- Rear half of a palletizing robot's upper arm, moved at its tail by a push rod.
- Datum: elbow axis in the arm's middle plane; x rearward, y right, z up; mm.
- Elbow: two taper bearings 50 × 90 × 21.75, backs at y ±56, with 70 × 90 × 10 seals outside them and a 40 shaft between. The carrying fork is 186 wide inside.
- Push rod: eye 54 wide at y 175, pin axis at x 490, z 25. The 50 pin has a flange with four M8 on a 70 circle, seated at y 230.
- Front arm: joint plane x −310; M12 at y 0, ±32, ±64, z −21 and 177; 10 dowels at (y, z) = (−48, −8), (48, 165).
- A cable harness enters from below near the axis and leaves forward; it must be reachable for tying.
- Push rod force, either way: 22.4 kN square to the tail, 55 kN along it.
- 400 a year.

The push rod pulls 175 mm beside the middle plane, which twists the casing by 22.4·0.175 = 3.9 kN m. A closed box resists that best, but the harness needs a slot in the floor. So the casing is a cored ductile iron box with walls of about 11 mm, and a 9 mm bulkhead just behind the bearings hands the twist to them. A 70 × 90 mm window in the bulkhead lets the core run through. The slot is 92 mm wide with round ends, to keep the notch mild.

The tail bends outward into a fork with 25 mm ears and a 60 mm gap, which leaves 3 mm each side of the rod's eye.

The joint sees no more than the elbow's moment, 22.4·0.49 = 11 kN m. Two rows of five screws, 198 mm apart, take it at 11 kN a screw. Bearing seats and joint face are milled. A hatch on the right side gives access to a cast tie bar for the harness.

The model, in CadQuery:

```python
"""Elbow casing."""

import math
import cadquery as cq

CRANK_PIN = (490, 25)  # x, z of the push rod's pin in the tail
JOINT_X = -310
JOINT_Z = (-34, 190)
PUSH_ROD_Y = 175
CASING_HALF = 90
FORK_W, FORK_EAR = 110, 25
CAP_SCREW_R = 35
LARGE_BEARING = (50, 90, 21.75, 17)  # ISO 355 30210
LARGE_SEAT = 34
SEAL_ROOM = 11.5  # depth in an elbow bearing's bore at which grease ways open, between seal and bearing
TIGHT = 0.025  # interference of a bearing's seat
STOCK = 3
DRAFT_ANGLE = 1.2
DRAFT = math.tan(math.radians(DRAFT_ANGLE))
LEAD_IN = 1  # chamfer at the mouth of a bore
PITCH = {3: 0.5, 4: 0.7, 5: 0.8, 6: 1, 8: 1.25, 10: 1.5, 12: 1.75, 16: 2, 20: 2.5, 24: 2}


def polar(r, degrees):
    return r * math.cos(math.radians(degrees)), r * math.sin(math.radians(degrees))


class Hub(tuple):
    """A circle that an outline wraps round. A plain (u, v, r) is a corner rounded by r."""


def outline(plane, corners, inset=0.0):
    """The closed wire of lines and tangent arcs through corners and round hubs, drawn in by inset."""
    if sum(a[0] * b[1] - a[1] * b[0] for a, b in zip(corners, [*corners[1:], corners[0]])) < 0:
        corners = corners[::-1]
    wraps = [c[2] if isinstance(c, Hub) else 0 for c in corners]
    normals, arcs = [], []
    for k, b in enumerate(corners):
        a = corners[k - 1]
        way = math.atan2(b[1] - a[1], b[0] - a[0]) - math.acos((wraps[k - 1] - wraps[k]) / math.dist(a[:2], b[:2]))
        normals.append(way)
    for k, corner in enumerate(corners):
        first, turn = normals[k], (normals[(k + 1) % len(corners)] - normals[k]) % math.tau
        if not wraps[k] and turn > math.pi:
            turn -= math.tau
        rays = [cq.Vector(math.cos(first + turn * t), math.sin(first + turn * t), 0) for t in (0, 0.5, 1)]
        r = max(corner[2] - inset, 2) if turn > 0 else -corner[2] - inset
        centre = cq.Vector(corner[0], corner[1], 0) - rays[1] * (0 if wraps[k] else (r + inset) / math.cos(turn / 2))
        arcs.append([(centre + ray * r).toTuple()[:2] for ray in rays])
    path = plane.moveTo(*arcs[-1][2])
    for start, middle, end in arcs:
        path = path.lineTo(*start).threePointArc(middle, end)
    return path.close()


def rect(u0, u1, v0, v1, r):
    return [(u0, v0, r), (u1, v0, r), (u1, v1, r), (u0, v1, r)]


def is_crease(edge, solid):
    """Whether an edge of a solid is sharp."""
    faces = edge.ancestors(solid, "Face").Faces()
    middle = edge.positionAt(0.5)
    return faces[0].normalAt(middle).cross(faces[-1].normalAt(middle)).Length > 0.25


def rounded(body, r):
    """The body with its sharp edges rounded."""
    solid = body.val()
    return body.edges().filter(lambda e: is_crease(e, solid)).fillet(r)


def slab(corners, axis, lo, hi, edge=0, inset=0.0):
    """An outline drawn out along an axis, with rounded edges. Its u, v are y, z for X; x, z for Y; x, y for Z."""
    plane = {
        "X": cq.Workplane("YZ", origin=(lo, 0, 0)),
        "Y": cq.Workplane("XZ", origin=(0, hi, 0)),
        "Z": cq.Workplane("XY", origin=(0, 0, lo)),
    }[axis]
    body = outline(plane, corners, inset).extrude(hi - lo)
    return rounded(body, edge) if edge else body


def spun(profile):
    """A profile of (radius, z) revolved about z."""
    points = [p for k, p in enumerate(profile) if p != profile[k - 1]]
    return cq.Workplane("XZ").polyline(points).close().revolve(360, (0, 0, 0), (0, 1, 0)).val()


def spot(out, x=0.0, y=0.0, z=0.0):
    """A place on a face whose outward direction is out, such as "-Y"."""
    way = [0, 0, 0]
    way["XYZ".index(out[1])] = 1 if out[0] == "+" else -1
    return cq.Location(cq.Plane(origin=(x, y, z), xDir=(0, 1, 0) if out[1] == "X" else (1, 0, 0), normal=tuple(way)))


def side(way, y, at=(0, 0)):
    """A place on a left (-1) or right (1) face, at x, z."""
    return spot("+Y" if way > 0 else "-Y", at[0], y, at[1])


def boss(place, d, height, draft=2 * DRAFT):
    """A drafted round boss whose top is at place."""
    return spun([(0, -height), (d / 2 + draft * height, -height), (d / 2, 0), (0, 0)]).moved(place)


def ring(place, r, count, start=0.0):
    return [place * cq.Location((*polar(r, start + 360 * k / count), 0.0)) for k in range(count)]


def grid(place, us, vs):
    return [place * cq.Location((u, v, 0)) for u in us for v in vs]


def seat(place, face, bores):
    """A round machined face of diameter face, with bores of (diameter, depth) that step down from it."""
    profile, depth = [(0, 2 * STOCK), (face / 2, 2 * STOCK), (face / 2, 0)], 0
    for d, to in bores:
        profile += [(d / 2, -depth)] if depth else [(d / 2 + LEAD_IN, 0), (d / 2, -LEAD_IN)]
        profile.append((d / 2, -to))
        depth = to
    return spun([*profile, (0, -depth)]).moved(place)


def cored(place, bores, through):
    """The hole as cast, with stock all round; it runs on by through beyond the last bore."""
    profile, z = [(0, 3 * STOCK)], 3 * STOCK
    for k, (d, to) in enumerate(bores):
        floor = -to - through if k == len(bores) - 1 else STOCK - to
        profile += [(d / 2 - STOCK, z), (d / 2 - STOCK, floor)]
        z = floor
    return spun([*profile, (0, z)]).moved(place)


def holes(places, d, depth, kind="drill"):
    """Holes at places: "drill", "tap" or "ream". depth is that of the full diameter."""
    pitch = PITCH.get(d, 0)
    drill = {"tap": round(d - pitch + 0.01, 1), "ream": d - 0.2}.get(kind, d)
    drilled = depth + {"tap": 3 * pitch, "ream": 0.6}.get(kind, 0)
    point, wall = 0.3 * drill, depth + 0.5 * (kind == "ream")
    hole = spun([(0, STOCK), (d / 2, STOCK), (d / 2, -wall), (drill / 2, -wall), (drill / 2, -drilled), (0, -drilled - point)])
    return [hole.moved(p) for p in places]


WAYS = (-1, 1)  # left, right

JOINT_FLANGE = rect(-86, 86, *JOINT_Z, 14)
JOINT_SCREWS = [(y, z) for y in (-64, -32, 0, 32, 64) for z in (-21, 177)]
JOINT_DOWELS = [(-48, -8), (48, 165)]
ELBOW_NIPPLES = [spot("-Z", 0, w * (CASING_HALF - SEAL_ROOM), -67) for w in WAYS]
CASING_PLUGS = [side(1, 85, (x, 122)) for x in (-48, 12)]  # they close the core's vents
CASING_DRESS = grid(spot("+Z", z=185), (-130, 10), (-45, 45))  # threads for a dress pack, kept clean by short screws
SIDE_HATCH = side(1, 83, (-190, 88))
SIDE_HATCH_SCREWS = (-68, 68), (-52, 52)
CASING_TIE = (-292, 50)
BULKHEAD_X, BULKHEAD_WINDOW = (90, 99), rect(-35, 35, 40, 130, 30)  # behind the bearings, it hands them the twist of the offset push rod; the core runs through its window
BEARING_SEATS = [side(w, w * CASING_HALF) for w in WAYS]
BEARING_BORES = ((LARGE_BEARING[1] - TIGHT, LARGE_SEAT), (80, LARGE_SEAT + 3), (41, LARGE_SEAT + 11))
FORK_SEAT = side(1, PUSH_ROD_Y + FORK_W / 2, CRANK_PIN)
FORK_BORES = ((50, FORK_W + 0.5),)
CASING = {
    "fixture holes": holes([side(w, y + w * half, at) for y, half, at in ((0, 86, (-90, 15)), (0, 86, (-90, 140)), (PUSH_ROD_Y, FORK_W / 2, (450, 98))) for w in WAYS], 8.5, 30),
    "bearing seats": [seat(place, 140, BEARING_BORES) for place in BEARING_SEATS],
    "fork bore": [seat(FORK_SEAT, 112, FORK_BORES)],
    "fork threads": holes(ring(FORK_SEAT, CAP_SCREW_R, 4, 45), 8, 18, "tap"),
    "joint faces": [slab(rect(y0, y1, -47, 203, 10), "X", JOINT_X - 3 * STOCK, JOINT_X).val() for y0, y1 in ((-100, 70), (65, 105))],
    "joint threads": holes([spot("-X", JOINT_X, y, z) for y, z in JOINT_SCREWS], 12, 26, "tap"),
    "dowel holes": holes([spot("-X", JOINT_X, y, z) for y, z in JOINT_DOWELS], 10, 10, "ream"),
    "plug threads": holes(CASING_PLUGS, 10, 14, "tap"),
    "dress threads": holes(CASING_DRESS, 6, 13, "tap"),
    "grease ways": holes(ELBOW_NIPPLES, 5, 24),
    "nipple threads": holes(ELBOW_NIPPLES, 6, 9, "tap"),
    "hatch threads": holes(grid(SIDE_HATCH, *SIDE_HATCH_SCREWS), 6, 12, "tap"),
}


def elbow_casing_casting():
    profile = [(JOINT_X - 40, -26, 16), (150, -30, 100), (215, -14, 100), (400, -18, 100), Hub((*CRANK_PIN, 60)), (405, 160, 120), (280, 185, 200), (JOINT_X - 40, 185, 16)]
    y0, y1 = PUSH_ROD_Y - FORK_W / 2, PUSH_ROD_Y + FORK_W / 2
    plan = [(-400, -85, 15), (190, -85, 60), (425, y0, 40), (600, y0, 15), (600, y1 - 1, 15), (375, y1 - 1, 50), (205, 85, 40), (-400, 85, 15)]
    casing = (
        rounded(slab(profile, "Y", -120, 260).intersect(slab(plan, "Z", -100, 250)), 11)
        .cut(cq.Workplane("XY").box(100, 400, 400).translate((JOINT_X - 50, 0, 50)))
        .union(slab(JOINT_FLANGE, "X", JOINT_X - STOCK, JOINT_X + 36))
        .union(slab(rect(-222, -176, 28, 74, 8), "Y", -92, -80, 3))  # pad for a dress pack
    )
    # hollow as far as the tail, open below for the harness
    rooms = (
        slab(profile, "Y", -120, 260, inset=11)
        .intersect(slab(plan, "Z", -100, 250, inset=11))
        .cut(slab(JOINT_FLANGE, "X", *BULKHEAD_X))
    )
    core = slab([(-400, 4, 5), (-272, 4, 5), (-272, -100, 5), (366, -100, 5), (366, 250, 5), (-272, 250, 5), (-272, 150, 5), (-400, 150, 5)], "Y", -120, 260)
    for room in rooms.solids().vals():
        casing = casing.cut(rounded(cq.Workplane(obj=room), 4).intersect(core))
    casing = casing.cut(slab(BULKHEAD_WINDOW, "X", *BULKHEAD_X))
    for w in WAYS:
        casing = casing.union(cq.Workplane(obj=boss(side(w, w * (CASING_HALF + STOCK)), 132, 47)))
    casing = (
        casing.cut(slab(rect(-268, 85, -46, 46, 45), "Z", -80, 10))
        .union(cq.Workplane(obj=slab(rect(-84, 84, -68, 68, 16), "Z", -19, 0).val().moved(SIDE_HATCH)))
    )
    for u, v, z in ((82, 66, 0), (56, 42, -30)):
        casing = casing.cut(cq.Workplane(obj=slab(rect(-u, u, -v, v, 16), "Z", z, 10).val().moved(SIDE_HATCH)))
    # a cast bar across the hollow, with a tongue along the harness for its tie
    x, z = CASING_TIE
    casing = (
        casing.union(slab(rect(x - 8, x + 8, z - 8, z + 8, 5), "Y", -80, 80))
        .union(slab(rect(-7, 7, z - 7, z + 7, 4), "X", x, x + 42))
    )
    # fork for the push rod
    casing = (
        casing.union(cq.Workplane(obj=boss(side(1, y1 + STOCK, CRANK_PIN), 96, 10)))
        .cut(slab([(225, -50, 5), (620, -50, 5), (620, 250, 5), (398, 250, 5), (398, 55, 40)], "Y", y0 + FORK_EAR, y1 - FORK_EAR))
        .cut(cq.Workplane(obj=cored(FORK_SEAT, FORK_BORES, 5)))
    )
    for place in BEARING_SEATS:
        casing = casing.cut(cq.Workplane(obj=cored(place, BEARING_BORES, 5)))
    return casing


machined = cq.Workplane("XY").newObject([tool for tools in CASING.values() for tool in tools])
result = elbow_casing_casting().cut(machined)
```
